At the rear of a track, an idler wheel turns with its shaft in two flange bearing units of 25 mm bore, whose mounting faces are 97 mm either side of the middle and whose inner rings run from 99 to 133 mm. The wheel's hub has a 30 mm bore with an 8 mm keyway and reaches to ±43 mm, with loose sleeves beyond it. Its two rims, centred at ±37 mm, pass on up to 4.5 kN of track pull at 150 rpm, while the balls carry it at ±112 mm; the place is muddy, and 400 shafts are needed a year.

Between the rims the bending moment is constant: half of 4.5 kN at 112 - 37 = 75 mm makes 169 N m. With its keyway the 30 mm section has a modulus of 2,290 mm³, so it sees 74 MPa. C45 has ample reserve for the endless reversals, and grinds well.

The shaft steps down to 25 mm only at ±99 mm, where the inner rings begin. The shoulders there hold it endwise, and the moment has dropped to 29 N m. The overall length of 264 mm ends 1 mm inside the rings.

Both diameters are ground 0.02 mm under size, so hub and bearings slide on by hand for service. One keyway, 70 mm long and 4 mm deep, keeps the hub from creeping round. The blank is turned, the keyway milled, the seats ground, and the rest zinc plated.

CAD program (CadQuery, mm):

```python
"""Idler shaft."""

import cadquery as cq

SHAFT_D = 30
IDLER_SEAT = 97
IDLER_SHOULDER = IDLER_SEAT + 2
IDLER_HALF = IDLER_SEAT + 35
HUB_KEY = 70


def half_section(*points):
    """The (radius, z) outline of a round piece."""
    return cq.Workplane("XZ").polyline(points).close()


def both_ends(*points):
    """The same for a piece that is alike at both ends, from the outline of its upper half."""
    return half_section(*points, *[(r, -z) for r, z in reversed(points)])


def keyway(shaft_d, depth, width, length, z):
    """Floor of a DIN 6885 A keyway on the +x side of a shaft."""
    return cq.Workplane("YZ", origin=(shaft_d / 2 - depth, 0, z)).slot2D(length, width, 90)


r, journal = SHAFT_D / 2 - 0.01, 12.49
result = (
    both_ends((r, IDLER_SHOULDER - 0.5), (r - 0.5, IDLER_SHOULDER), (journal, IDLER_SHOULDER),
              (journal, IDLER_HALF - 1), (journal - 1, IDLER_HALF), (0, IDLER_HALF))
    .revolve(360, (0, 0, 0), (0, 1, 0))
    .cut(keyway(SHAFT_D, 4, 8, HUB_KEY, 0).extrude(5))
)
```
